Under a drone's 20 litre chemical tank, one fitting has to feed two pumps and a drain from the lowest point. The tank is HDPE, 3 mm thick, with a flat sump 54 mm wide and a 30 mm hole in it; take the hole's centre on the sump's underside as datum. Three hose fittings with G1/4 threads 7 mm long and 17 mm hexagons leave level, at 0°, 60° and 120°. A strainer comes up from below: M24 × 2 thread 10 mm long, 34 mm collar, and a 21.8 mm body that passes up into the tank, with windows from 10 to 23 mm above the outlet's lower face. Each pump draws 5 L/min. No liquid may stay behind a lip. 200 a year.

A joint that never leaks is best welded, and a weld needs the tank's own plastic, so the outlet is HDPE. At 200 a year I turn it from bar and tap it in a jig, with no mould to pay for.

The body is 50 mm across, within the sump's flat, and 30 mm long. A 29.7 mm spigot, 1.5 mm high, centres it in the hole for hot-plate welding. The hot plate melts away about 0.5 mm of each face, so the outlet rises 1 mm as it is welded. A 2.5 mm spigot, though less than the tank's 3 mm wall, would then stand 0.5 mm above the tank's floor, a lip that holds liquid back. With stops that end the weld's travel at 1 mm, the 1.5 mm spigot stays 0.5 mm below the floor, and the ports, 12.5 mm below the weld face when drilled, come to their height.

A 22 mm bore takes the strainer's body, with the M24 thread in its lowest 11 mm. The ports lie 11.5 mm below the sump, level with the strainer's windows. Each has a 20 mm spot-faced seat for its fitting's seal and 11.5 mm of wall to the bore, enough for 9.5 mm of thread.

CAD program (CadQuery, mm):

```python
"""Outlet. Hot-plate welded under the sump: three G1/4 ports round a bore that takes the strainer from below, M24 x 2."""

import cadquery as cq

OUTLET_HOLE = 30
OUTLET_D, OUTLET_LONG, OUTLET_SPIGOT, OUTLET_THREAD, OUTLET_PITCH, OUTLET_TAPPED = 50, 29, 2.5, 24, 2, 11  # long and spigot: below and above the sump's underside, once welded
OUTLET_MELT = 1  # the weld face is turned so much higher; the hot plate melts half of this off it and half off the tank
PORT_ANGLES, PORT_Z, PORT_SEAT, PORT_SEAT_D = (60, 120, 0), -11.5, 22.5, 20  # right pump, left pump, drain
G14, G14_CORE = 13.16, 11.8
G14_TAPPED, G14_DEPTH = 9.5, 15

OUTLET_BORE, OUTLET_PILOT = OUTLET_THREAD - OUTLET_PITCH, OUTLET_HOLE - 0.3
OUTLET_OUTLINE = [
    (OUTLET_D / 2 - 1, -OUTLET_LONG),
    (OUTLET_D / 2, 1 - OUTLET_LONG),
    (OUTLET_D / 2, OUTLET_MELT),
    (OUTLET_PILOT / 2, OUTLET_MELT),
    (OUTLET_PILOT / 2, OUTLET_SPIGOT - 0.5),
    (OUTLET_PILOT / 2 - 0.5, OUTLET_SPIGOT),
]

outlet = (
    cq.Workplane("XZ")
    .polyline([(0, -OUTLET_LONG), *OUTLET_OUTLINE, (0, OUTLET_SPIGOT)])
    .close()
    .revolve(360, (0, 0), (0, 1))
    .faces("<Z")
    .workplane(origin=(0, 0, -OUTLET_LONG))
    .cboreHole(OUTLET_BORE, OUTLET_THREAD, OUTLET_TAPPED)
)

# seat, thread and core of one port, along +x
port = (
    cq.Workplane("XZ", origin=(0, 0, PORT_Z))
    .polyline([
        (OUTLET_D / 2 + 1, 0),
        (OUTLET_D / 2 + 1, PORT_SEAT_D / 2),
        (PORT_SEAT, PORT_SEAT_D / 2),
        (PORT_SEAT, G14 / 2),
        (PORT_SEAT - G14_TAPPED, G14 / 2),
        (PORT_SEAT - G14_TAPPED, G14_CORE / 2),
        (PORT_SEAT - G14_DEPTH, G14_CORE / 2),
        (PORT_SEAT - G14_DEPTH, 0),
    ])
    .close()
    .revolve(360, (0, 0), (1, 0))
)
for angle in PORT_ANGLES:
    outlet = outlet.cut(port.rotate((0, 0, 0), (0, 0, 1), angle))

result = outlet
```
